- Holds the wound stator of a wheel hub motor on its fixed axle. z runs along the axle, outboard positive, 0 at the tyre's middle.
- Axle: 20.05 mm diameter, with a 23 mm collar whose inboard face is at z = 4. A 6 mm wide key, 12 long, centred at z = -4, stands up to 11.5 mm from the axis.
- Stator: bore 59.91 mm, from z = -12 to 10. Its windings overhang 5 mm at each end, outside radius 33.
- A sensor board lies at z = -18, with M3 screws at (±16, 18) from the axis.
- The turning rotor's bearing boss, 44 mm across, reaches in to z = 7; the rotor's floor is at z = 19.
- Torque 10 N m at peak. The air gap outside the stator is only 0.5 mm.
- Enclosed, warm.
- 6,000 a year.

The stator must run true to the axle within a 0.5 mm gap, so the 60 mm seat and the 20 mm bore are both machined on the casting. Most of the rest stays as cast in A380. Hub and rim are joined by a 4 mm web set back at z = -5 to -1, which leaves room outboard for the rotor's bearing boss. A shoulder of 32 mm radius stops the stator at z = 10 and stays inside the windings.

The stator is held by its press fit, 0.09 mm on the diameter. At the axle a press fit of 0.05 is backed by the key: 10 N m at about 10.5 mm is 950 N, on some 12 mm² of key flank, or 80 MPa, half of the alloy's yield. The broached keyway clears the key's top by 0.2 mm.

Two 7 mm bosses rise to z = -18, 1 mm beyond the windings, so the sensor board lies clear of the copper. Their tops are machined, because they set the board's height.

The model, in CadQuery:

```python
"""Stator carrier."""

import cadquery as cq

SIDES = (-1, 1)  # left, right
WHEEL_W = 45
STACK = (-12, 10)
STATOR_BORE_R = 30
COIL_HEAD = 5
HALL_Z = STACK[0] - COIL_HEAD - 1
HUB_R = 10
HUB_END = 4
CARRIER_R = 32
KEY_W = 6
KEY_H = 4
KEY_FLOOR = 7.5
KEYWAY_TO = KEY_FLOOR + KEY_H + 0.2
CARRIER_INBOARD = [(15, STACK[0]), (15.5, -5), (25.5, -5), (26, STACK[0])]
CARRIER_OUTBOARD = [(CARRIER_R - 0.2, 15), (27, 15), (26, -1), (15.5, -1), (15, HUB_END)]
WEB_FILLET = 1.5
HALL_SCREWS, HALL_BOSS_D, HALL_THREAD = [(s * 16, 18) for s in SIDES], 7, 7


def hall_bosses():
    """Drafted round pegs that flare from the hall board into the web."""
    return (
        cq.Workplane("XY", origin=(0, 0, HALL_Z))
        .pushPoints(HALL_SCREWS)
        .circle(HALL_BOSS_D / 2)
        .extrude(-4 - HALL_Z, taper=-1.5)
    )


start, end = STACK
profile = [
    (HUB_R, HUB_END), (HUB_R, start + 0.5), (HUB_R + 0.5, start), *CARRIER_INBOARD,
    (STATOR_BORE_R - 0.5, start), (STATOR_BORE_R, start + 0.5), (STATOR_BORE_R, end), (CARRIER_R, end), *CARRIER_OUTBOARD,
]
carrier = (
    cq.Workplane("XZ")
    .polyline(profile)
    .close()
    .revolve(360, (0, 0), (0, 1))
)

# round the corners where the web meets the hub and the rim
carrier = (
    carrier.edges("%CIRCLE")
    .edges(cq.selectors.BoxSelector((-1, -1, -5.5), (1, 1, -0.5)))
    .fillet(WEB_FILLET)
)

keyway = cq.Workplane("XY").box(KEY_W, KEYWAY_TO, WHEEL_W, centered=(True, False, True))
hall_holes = (
    cq.Workplane("XY", origin=(0, 0, HALL_Z))
    .pushPoints(HALL_SCREWS)
    .circle(1.5)
    .extrude(HALL_THREAD)
)

result = carrier.cut(keyway).union(hall_bosses()).cut(hall_holes)
```
